- A drone's folding blade is held by friction under a plate. This part presses a disc spring on that plate.
- Datum: the plate's top face, on the axis of the blade's pin.
- Pin: steel, 14 mm, passes through the plate and ends 0.25 mm above it, tapped M8.
- Spring: 18.3 mm bore, 35.5 outside, 0.9 thick, 2.05 high when free. It gives the wanted 730 N at a height of 1.45 mm, with its narrow end up.
- A flapping blade may lift the plate by 0.25 mm and no more; the spring must never go flat.
- An M8 cap screw with a 13 mm head clamps the part to the pin.
- Turns at up to 2,150 rpm, in rain.
- 1,600 a year.

The cap has to set the spring's height without anyone measuring it. A boss 1.2 mm high sits hard on the pin's end. Together with the 0.25 mm by which the pin stands proud, that puts the cap's rim exactly 1.45 mm above the plate. The screw can then be fully tightened without changing the friction.

The boss is 18 mm across, which does two more jobs. It centres the 18.3 mm spring, and it overlaps the plate round the 14 mm pin, so it stops the plate after 0.25 mm of lift. The spring is then squeezed by 0.85 of its 1.15 mm and is never flat.

The rim is 22 mm across, enough to cover the spring's upper edge, and 4 mm thick with a 2.5 mm bevel. Bore 8.5 mm. I turn it from 7075 bar: it is light on a spinning hub and hard enough under the screw's head. It is then anodised, because bare 7075 pits in rain, the more so against a steel pin and screw.

The model, in CadQuery:

```python
"""Pressure cap. z = 0 is the underside of its rim, 1.45 mm above the plate's top face; the boss points down."""

import cadquery as cq

PRESSURE_CAP_D, PRESSURE_CAP_T = 22, 4
DISC_SEAT = 1.45
CAP_BOSS_D, PLATE_LIFT = 18, 0.25  # a boss under the cap centres the spring, and stops the plate when a flapping blade lifts it
CAP_BOSS_H = DISC_SEAT - PLATE_LIFT

PRESSURE_CAP_BORE, PRESSURE_CAP_BEVEL = 8.5, 2.5

result = (
    cq.Workplane("XY")
    .circle(PRESSURE_CAP_D / 2)
    .extrude(PRESSURE_CAP_T)
    .faces(">Z")
    .edges()
    .chamfer(PRESSURE_CAP_BEVEL)
    .union(cq.Workplane("XY").circle(CAP_BOSS_D / 2).extrude(-CAP_BOSS_H))
    .cut(
        cq.Workplane("XY", origin=(0, 0, -CAP_BOSS_H))
        .circle(PRESSURE_CAP_BORE / 2)
        .extrude(CAP_BOSS_H + PRESSURE_CAP_T)
    )
)
```
